- Carries the gripper's drive at the end of a palletizing robot's forearm. Datum: wrist pivot; x forward, y across, z up.
- Forearm tip: y = ±73, with a 40 mm pin each side. Each pin runs in a 40 x 68 x 19 taper bearing whose inner end is at y = ±95.
- Levelling rod: pulls up to 8 kN on a 30 mm pin at x = 325, z = 285, outside y = −122.
- Gripper's reducer, from below at x = 260, z = −152: pilot 160 mm, 15 mm high, flange 190 mm, eight M8 on 175 mm.
- Its motor, upright above at z = −118: 112 mm square, pilot 95 mm, four M8 on 130 mm.
- Gripper load: 3,530 N down at x = 260.
- An air fitting (M14) and a signal socket (M16) need a place within reach.
- The lines from the forearm, a bundle of 22 mm, need a clip on an M6 screw. The reducer's grease needs an outlet and a vent above it, each with an M8x1 plug.
- Every kilogram here loads the whole arm. 200 a year.

Weight at the arm's end matters most, so this is A356 aluminium, sand cast for 200 a year and machined at the seats. Two cheeks straddle the forearm with 3 mm at each side, and a deck joins them under the motor.

The gripper load tips the wrist with 3,530 x 0.26 = 918 N m, which the rod holds. Only the near cheek therefore rises as a mast to the rod's pin. It is 44 mm thick, with a window through it to save weight. The far cheek stays low and holds the air and signal outlets.

Bosses run out to y = ±157, so each bearing sits deep in its bore with room for a cap. The deck is 34 mm thick. The reducer's pocket takes 15.1 mm from below, which leaves 19 mm under the motor. Where a chamfer tool can't reach, round the motor's pad and in the mast's recess, a 1.5 mm bevel is cast on.

The part in CadQuery (millimetres):

```python
"""Wrist."""

import math
import cadquery as cq

FLANGE_X = 260
MAST = (325, 285)  # levelling rod's pin from the wrist pivot, x and z
DRAFT_ANGLE = 1.1
DRAFT = math.tan(math.radians(DRAFT_ANGLE))
GRIP = 0.04
GROOVE_WIDE, GROOVE_DEEP = 4, 2.3  # for an O-ring of 3 mm cord, squeezed 20%, as the reducer stops 0.1 short of the pocket's floor
LEAD = 0.8  # lead-in of bores and shafts
EDGE = 3  # round on the edge of a boss
HUB = "hub"  # in an outline: an arc about this point, where a plain entry is a rounded corner
PITCH = {3: 0.5, 4: 0.7, 5: 0.8, 6: 1, 8: 1.25, 10: 1.5, 12: 1.75, 16: 2}
TAP_DRILL = {3: 2.5, 4: 3.3, 5: 4.2, 6: 5, 8: 6.8, 10: 8.5, 12: 10.2, 16: 14}


def up(x=0, y=0, z=0):
    """A place on a face that looks up; down, near (-y) and far (+y) likewise."""
    return cq.Location((x, y, z))


def down(x=0, y=0, z=0):
    return cq.Location((x, y, z), (1, 0, 0), 180)


def near(x=0, y=0, z=0):
    return cq.Location((x, y, z), (1, 0, 0), 90)


def far(x=0, y=0, z=0):
    return cq.Location((x, y, z), (1, 0, 0), -90)


def polar(r, angle):
    return r * math.cos(math.radians(angle)), r * math.sin(math.radians(angle))


def box(x0, y0, x1, y1, r=0):
    return [(x0, y0, r), (x1, y0, r), (x1, y1, r), (x0, y1, r)]


def ring(at, count, circle, start=0):
    """Places evenly spaced on a pitch circle."""
    return [at * up(*polar(circle / 2, start + 360 * k / count)) for k in range(count)]


TAPER_40 = (40, 68, 19)  # 32008: bore, outside, width
SEAT_40 = TAPER_40[1] - GRIP
ROD_BEARING = (30, 62, 25)  # BS2-2206-2RS
SMALL_PLUG = (8, 1, 8, 12, 4)
CLIP_LEG = 8
CLIP_TAP = (6, 14)
SMALL_SERVO = dict(pilot=95, circle=130, screw=8)
WRIST_CASE = 160
WRIST_CASE_SCREWS = (8, 175, 22.5)
ARM_CLIP_D = 20  # it squeezes a bundle of 22
CHEEK_IN, CHEEK_OUT, WRIST_BOSS, WRIST_SEAT, MAST_Y = 76, 120, 157, 95, -122
WRIST_FLOOR, WRIST_DECK, HOUSING_R = -152, -118, 99
WRIST_NEAR = [(0, 0, 45, HUB), (138, WRIST_FLOOR + 1, 25), (304, WRIST_FLOOR + 1, 18), (*MAST, 43, HUB), (110, -20, 28)]
WRIST_FAR = [(0, 0, 45, HUB), (138, WRIST_FLOOR + 1, 25), (304, WRIST_FLOOR + 1, 18), (304, WRIST_DECK, 12), (215, -105, 60), (100, 0, 120)]
WRIST_WINDOW = [(152, -14, 24), (280, -92, 22), (294, 178, 28, HUB)]
WRIST_BORE = [(SEAT_40, WRIST_BOSS - WRIST_SEAT), (58, WRIST_BOSS - CHEEK_IN)]
WRIST_POCKET, WRIST_TAP = [(WRIST_CASE, 15.1), (SMALL_SERVO["pilot"], WRIST_DECK - WRIST_FLOOR)], (8, 20)
MOTOR_4, WRIST_PAD_R = up(FLANGE_X, 0, WRIST_DECK), 73
WRIST_BEVEL = 1.5  # cast on the motor pad's edge and round the mast's recess, which a chamfer mill cannot reach
MAST_SEAT, MAST_R = near(MAST[0], MAST_Y, MAST[1]), 35
WRIST_SEATS, WRIST_BOSS_R = [near(y=-WRIST_BOSS), far(y=WRIST_BOSS)], 46
MAST_INSIDE, MAST_RECESS = far(MAST[0], -CHEEK_IN, MAST[1]), [(46, 12)]  # the levelling rod's pin passes the mast, and is drawn up on a sunk washer
MAST_BORE = [(ROD_BEARING[0], -MAST_Y - CHEEK_IN - MAST_RECESS[0][1])]
AIR_OUTLET, AIR_THREAD = far(134, CHEEK_OUT, -60), (14, 1.5, 8)  # a push-in fitting on each side of the cheek
TOOL_OUTLET, TOOL_THREAD = far(162, CHEEK_OUT, -92), (16, 1.5, 15)  # the gripper's socket
WRIST_CLIP = (78, -ARM_CLIP_D / 2 - CLIP_LEG, -70)
WRIST_O_RING, MOTOR_4_GROOVE = 105, (100.4, 1.5)  # over the reducer, inside the motor's screws, and round the motor's pilot
WRIST_PLUGS, WRIST_PORT, WRIST_SPOT = [far(FLANGE_X + x, CHEEK_OUT - 1.5, WRIST_DECK - 10.5) for x in (-18, 18)], [(SMALL_PLUG[0], 10), (7, 80)], 16  # grease outlet and vent over the reducer


def arcs(corners):
    """An anticlockwise outline as arcs (centre, signed radius, first and last outward angle); tangents join them."""
    hubs = [c[2] if len(c) > 3 else 0 for c in corners]
    normals = [math.atan2(b[1] - a[1], b[0] - a[0]) - math.acos((ra - rb) / math.dist(a[:2], b[:2]))
               for a, b, ra, rb in zip(corners, corners[1:] + corners[:1], hubs, hubs[1:] + hubs[:1])]
    found = []
    for corner, hub, first, last in zip(corners, hubs, normals[-1:] + normals, normals):
        turn = (last - first + math.pi) % math.tau - math.pi
        if hub:
            found.append((cq.Vector(*corner[:2]), hub, first, first + (turn % math.tau if hub > 0 else -(-turn % math.tau))))
        else:
            r, middle = math.copysign(corner[2] if len(corner) > 2 else 0, turn), first + turn / 2
            found.append((cq.Vector(*corner[:2]) - cq.Vector(math.cos(middle), math.sin(middle)) * (r / math.cos(turn / 2)), r, first, first + turn))
    return found


def outline(corners, inset=0):
    """The wire round an outline. A corner that the inset would use up keeps a small radius."""
    runs = []
    for centre, r, first, last in arcs(corners):
        middle, left = (first + last) / 2, r - inset
        kept = math.copysign(max(left * math.copysign(1, r), 1), r) if r else 0
        centre = centre + cq.Vector(math.cos(middle), math.sin(middle)) * ((left - kept) / math.cos((last - first) / 2))
        runs.append([centre + cq.Vector(math.cos(t), math.sin(t)) * kept for t in (first, middle, last)])
    edges = []
    for run, following in zip(runs, runs[1:] + runs[:1]):
        if (run[0] - run[2]).Length > 1e-6:
            edges.append(cq.Edge.makeThreePointArc(*run))
        edges.append(cq.Edge.makeLine(run[2], following[0]))
    return cq.Wire.assembleEdges(edges)


def turned(points):
    """A half section (radius, height, corner radius if any), turned about z."""
    return cq.Solid.revolve(outline(points).moved(near()), [], 360, cq.Vector(0, 0, 0), cq.Vector(0, 0, 1))


def drafted(corners, *levels, at=near()):
    """An outline drawn out along z of a place, full size at the first level and drafted toward the others."""
    return cq.Solid.makeLoft([outline(corners, abs(z - levels[0]) * DRAFT).moved(at * up(z=z)) for z in sorted(levels)], True)


def side(corners, *ys):
    """A side outline (x, z) drawn out across y."""
    return drafted(corners, *(-y for y in ys))


def placed(shape, *places):
    """Copies of a shape, one at each place."""
    return cq.Compound.makeCompound([shape.moved(place) for place in places])


def boss(r, height, edge=0):
    """A drafted round boss that ends at its place."""
    return turned([(0, -height), (r + height * DRAFT, -height), (r, 0, edge), (0, 0)])


def bore(steps, lead=LEAD):
    """Steps (diameter, depth) sunk into a face, with a lead-in at the mouth."""
    points, top = [(0, 0), (steps[0][0] / 2 + lead, 0)], -lead
    for d, depth in steps:
        points += [(d / 2, top), (d / 2, -depth)]
        top = -depth
    return turned(list(dict.fromkeys([*points, (0, top)]))[::-1])


def spot_face(d):
    """A flat for a screw's head or a plug, cut down to a place."""
    return turned(box(0, 0, d / 2, 10))


def groove(inside):
    """A groove in a face for an O-ring of that bore."""
    return turned(box(inside / 2, -GROOVE_DEEP, inside / 2 + GROOVE_WIDE, 0))


def drill_depth(m, depth):
    return depth + 2 * PITCH[m]


def tapped(m, depth):
    """A blind tapped hole, with the end of its drilled hole."""
    r, end = TAP_DRILL[m] / 2, drill_depth(m, depth)
    return turned([(0, -end - r * math.tan(math.radians(20))), (r, -end), (r, -depth), (m / 2, -depth), (m / 2, 0), (0, 0)])


def drilled(d, depth):
    """A plain hole."""
    return bore([(d, depth)], lead=0)


def wrist_blank():
    near_cheek = (
        cq.Workplane(obj=side(WRIST_NEAR, -CHEEK_IN, -CHEEK_OUT))
        .cut(side(WRIST_WINDOW, -CHEEK_OUT - 5, -CHEEK_IN + 5))
        .faces("|Y").edges().fillet(5)
    )
    far_cheek = cq.Workplane(obj=side(WRIST_FAR, CHEEK_IN, CHEEK_OUT)).faces("|Y").edges().fillet(5)
    housing = turned([(0, WRIST_FLOOR), (HOUSING_R, WRIST_FLOOR), (HOUSING_R, WRIST_DECK - 9, 3), (0, WRIST_DECK - 4)])
    motor_pad = turned([(0, -14), (WRIST_PAD_R + 14 * DRAFT, -14), (WRIST_PAD_R, -WRIST_BEVEL), (WRIST_PAD_R - WRIST_BEVEL, 0), (0, 0)])
    # over the grease ways
    grease_cover = cq.Workplane(origin=(FLANGE_X, 55, WRIST_DECK - 14)).box(60, CHEEK_IN + 8 - 55, 12, centered=(True, False, False))
    web = side([(75, -92, 5), (142, WRIST_FLOOR + 5, 20), (230, WRIST_FLOOR + 5, 5), (230, WRIST_DECK - 10, 5), (150, WRIST_DECK - 10, 30), (88, -78, 5)], 0, -CHEEK_IN - 8, CHEEK_IN + 8)
    zero_mark = drafted(box(85, -14, 111, 14, 4), WRIST_FLOOR + 2, WRIST_DECK - 6, at=up(FLANGE_X))
    clip_pad = (
        cq.Workplane(origin=(WRIST_CLIP[0] - 12, -32, -94))
        .box(26, 44, WRIST_CLIP[2] + 94, centered=False)
        .edges("|Z").fillet(5)
    )
    recess_r = MAST_RECESS[0][0] / 2
    recess_bevel = turned([(0, -2 * WRIST_BEVEL), (recess_r - WRIST_BEVEL, -2 * WRIST_BEVEL), (recess_r + WRIST_BEVEL, 0), (0, 0)])
    return (
        near_cheek.union(far_cheek)
        .union(housing.moved(up(FLANGE_X)))
        .union(motor_pad.moved(MOTOR_4))
        .union(grease_cover)
        .union(web)
        .union(zero_mark)
        .union(clip_pad)
        .union(placed(boss(WRIST_BOSS_R, WRIST_BOSS - CHEEK_IN - 4, EDGE), *WRIST_SEATS))
        .union(boss(MAST_R, 10).moved(MAST_SEAT))
        .cut(recess_bevel.moved(MAST_INSIDE))
    )


result = (
    wrist_blank()
    .cut(placed(bore(WRIST_BORE), *WRIST_SEATS))
    .cut(bore(WRIST_POCKET).moved(down(FLANGE_X, 0, WRIST_FLOOR)))
    .cut(groove(WRIST_O_RING).moved(down(FLANGE_X, 0, WRIST_FLOOR + WRIST_POCKET[0][1])))
    .cut(bore([MOTOR_4_GROOVE], lead=0).moved(MOTOR_4))
    .cut(placed(bore(WRIST_PORT, lead=0), *WRIST_PLUGS))
    .cut(placed(spot_face(WRIST_SPOT), *WRIST_PLUGS))
    .cut(placed(tapped(*WRIST_TAP), *ring(down(FLANGE_X, 0, WRIST_FLOOR), *WRIST_CASE_SCREWS)))
    .cut(placed(drilled(SMALL_SERVO["screw"], WRIST_DECK - WRIST_FLOOR), *ring(MOTOR_4, 4, SMALL_SERVO["circle"], 45)))
    .cut(bore(MAST_BORE).moved(MAST_SEAT))
    .cut(bore(MAST_RECESS, lead=0).moved(MAST_INSIDE))
    .cut(drilled(AIR_THREAD[0], CHEEK_OUT - CHEEK_IN).moved(AIR_OUTLET))
    .cut(drilled(TOOL_THREAD[0], CHEEK_OUT - CHEEK_IN).moved(TOOL_OUTLET))
    .cut(tapped(*CLIP_TAP).moved(up(*WRIST_CLIP)))
)
```
